- Keeps fingers, spatter and grinding dust away from the teeth of a slewing ring.
- Datum: the ring's axis and the top of the base plate that it stands on. The teeth reach 325 mm radius and 48 mm height.
- It turns with a steel plate above, whose underside is at 55 mm and whose rim is at 340 mm radius.
- Fixed stops stand on the base plate from 347 mm radius outward.
- A pinion meshes at 380 mm from the axis. It has a round guard of its own, 88 mm in radius, which needs an opening here.
- No load but knocks.
- 20 a year.

Only 22 mm lies between the teeth and the stops, so the guard is a thin skirt: 2 mm S235 sheet, rolled to 670 mm outside diameter. It runs 8 mm clear of the teeth and 12 mm clear of the stops.

It is 49 mm high and is welded to the underside of the turning plate. Its lower edge then passes 6 mm above the base plate, so the teeth are covered almost to their foot and nothing rubs.

The pinion's guard crosses this circle 12.2° either side of the pinion's centreline. The skirt therefore stops at 13° each side and covers 334°. About 5 mm stays open at each end, which allows for the scatter of rolling.

A laser-cut strip and plate rolls need no tool of their own. Paint goes on after welding.

The part in CadQuery (millimetres):

```python
"""Ring guard. Its lower edge lies on z = 0, which is 6 above the base plate. It starts at +x, so the pinion's centreline lies at -13 degrees.
DRIVE_PLATE and GUARD_LOW are heights from the floor, where the base plate's top is at 180."""

import cadquery as cq


def rolled(inner_d, t, high, angle=360):
    """Sheet rolled about z, starting at +x."""
    return (
        cq.Workplane("XZ")
        .moveTo(inner_d / 2, 0)
        .rect(t, high, centered=False)
        .revolve(angle, (0, 0, 0), (0, 1, 0))
    )


DRIVE_PLATE = 235
GUARD_R = 335
GUARD_LOW = 186
GUARD_T = 2
GUARD_GAP = 13


result = rolled(2 * (GUARD_R - GUARD_T), GUARD_T, DRIVE_PLATE - GUARD_LOW, 360 - 2 * GUARD_GAP)
```
